- Insulating nose of a Type 2 charging plug; 400 V between contacts.
- Datum: mating face centre; depth rearward, y towards the key flat, z across, mm.
- Station socket: Ø50.7 at the face, Ø51.6 at most, entering 33.5; flat at y=18.3. Its sleeves need bores 29 deep: Ø14.5 for power, Ø10 for pilots.
- Power pins Ø6, collars Ø8.5: (0,±16), (−13.9,±8), (0,0). Pilot pins Ø3, collars Ø5.5: (11.2,±8). Collars seat at depth 32.
- Locking bolt: 9×6 openings at depth 7; floors y=14.7, and z=±19 at y=−11.
- Handle: two halves, parted at z=0; wall at depth 46–49 with Ø46.9 opening, flat y=16.4, then Ø49.5 groove, flat y=17.7, to 51.6. Both flats fall away by 1° to each side. A seal needs 0.8 before the wall.
- Behind the collars: retainer Ø42.5, flat y=14.2, to depth 51.5; then liquid resin.
- Load: 100 N, both ways.
- 2,000 yearly.

The standard leaves little material between the bores, and it must stay stiff and resist fire beside live pins. Glass-filled flame-retardant PA6 does both. The part is moulded along the pins; slides form the neck and the three lock windows.

The nose grows by 0.55° draft to about 51.5 mm at its foot. The webs between neighbouring large bores are 1.5 mm at the floor and 0.8 mm at the mouth, among the thinnest places. Six extra holes core out the thick areas between bores.

A 3 mm floor carries the collars. Behind it a cup, 43.1 mm across at its rim, takes the retainer and holds the resin.

Outside, a collar faces the seal. Then come a neck of 46.7 mm and a flange 2.5 mm thick, which sits in the handle's groove and takes the pull. The neck's wall is 1.8 mm: 100 N over 2π × 22.4 × 1.8 mm² is 0.4 MPa.

CAD program (build123d, mm):

```python
"""Contact carrier."""

from build123d import *

SEAL_GAP = 0.8
SIDES = (-1, 1)
NOSE_D, NOSE_FLAT, NOSE_L, NOSE_DRAFT = 50.7, 18.3, 41.5, 0.55
LOCK_AT, LOCK_FLOORS = 7, {"+Z": Pos(0, -11, 19), "-Z": Pos(0, -11, -19) * Rot(180, 0, 0), "+Y": Pos(0, 14.7) * Rot(-90, 0, 0)}
BORE_L, POWER_BORE, PILOT_BORE = 29, 14.5, 10
POWER = {"L1": (0, 16), "L2": (-13.9, 8), "L3": (-13.9, -8), "N": (0, -16), "PE": (0, 0)}
PILOTS = {"PP": (11.2, 8), "CP": (11.2, -8)}  # on the station-side plug PP lies beside L1, and CP beside N
SEAT = 32
POWER_PIN, PILOT_PIN = (6, 8.5, 4.5, 2.3), (3, 5.5, 3, 1.2)  # pin, collar, barrel, wire bore
SHELL_START = 46
CARRIER_END = 51.5
SHELL_T = 3
NECK, FLANGE, CUP = -2, -0.7, -3.8  # from the nose's outline
UP = (Align.CENTER, Align.CENTER, Align.MIN)


def behind(depth):
    """The plane that lies so far behind the plug's face."""
    return Plane.YZ.offset(-depth)


def keyed(out, lean=0):
    """The nose's outline, grown by out; lean drafts the flat to both sides."""
    with BuildSketch() as outline:
        Circle(NOSE_D / 2 + out)
        for s in SIDES:
            split(bisect_by=Plane.YZ.rotated((0, 0, s * lean)).offset(NOSE_FLAT + out), keep=Keep.BOTTOM)
        fillet(vertices().filter_by(lambda v: abs(v.Y) > 1), 8 + out)
    return outline.sketch


def lock_window(floor, depth):
    """Where the station's locking bolt enters the nose."""
    with BuildPart() as window:
        with BuildSketch(Pos(-LOCK_AT, 0) * floor):
            Rectangle(9, 6)
        extrude(amount=depth, taper=-1)
    return window.part


with BuildPart() as carrier:
    for outline, start, end, taper in ((keyed(0), 0, NOSE_L, -NOSE_DRAFT), (keyed(3), NOSE_L, SHELL_START - SEAL_GAP, -1),
                                       (keyed(NECK, 1), SHELL_START - SEAL_GAP, CARRIER_END, 0), (keyed(FLANGE, 1), SHELL_START + SHELL_T, CARRIER_END, 0)):
        with BuildSketch(behind(start)):  # nose, collar, neck, flange
            add(outline)
        extrude(amount=start - end, taper=taper)
    fillet(carrier.faces().filter_by(Plane.YZ).sort_by(Axis.X)[-2].outer_wire().edges(), 1.2)
    with BuildSketch(behind(CARRIER_END)):
        add(keyed(CUP))
    extrude(amount=CARRIER_END - SEAT, taper=NOSE_DRAFT, mode=Mode.SUBTRACT)
    for places, bore, pin in ((POWER, POWER_BORE, POWER_PIN), (PILOTS, PILOT_BORE, PILOT_PIN)):
        with Locations(*[Pos(0, y, z) * Rot(0, -90, 0) for y, z in places.values()]):
            Cone(bore / 2 + 0.36, bore / 2, BORE_L, align=UP, mode=Mode.SUBTRACT)
            Cylinder(pin[0] / 2 + 0.1, SEAT, align=UP, mode=Mode.SUBTRACT)
    with Locations(*[Rot(a, 0, 0) * Pos(0, 21.3, 0) * Rot(0, -90, 0) for a in (-120, -56, 56, 120, 180)]):  # coring between the bores
        Cone(2.3, 1.9, BORE_L, align=UP, mode=Mode.SUBTRACT)
    with Locations(Pos(0, 14.7) * Rot(0, -90, 0)):
        Cone(2.1, 1.7, BORE_L, align=UP, mode=Mode.SUBTRACT)
    add([lock_window(floor, 8) for floor in LOCK_FLOORS.values()], mode=Mode.SUBTRACT)

result = carrier.part
```
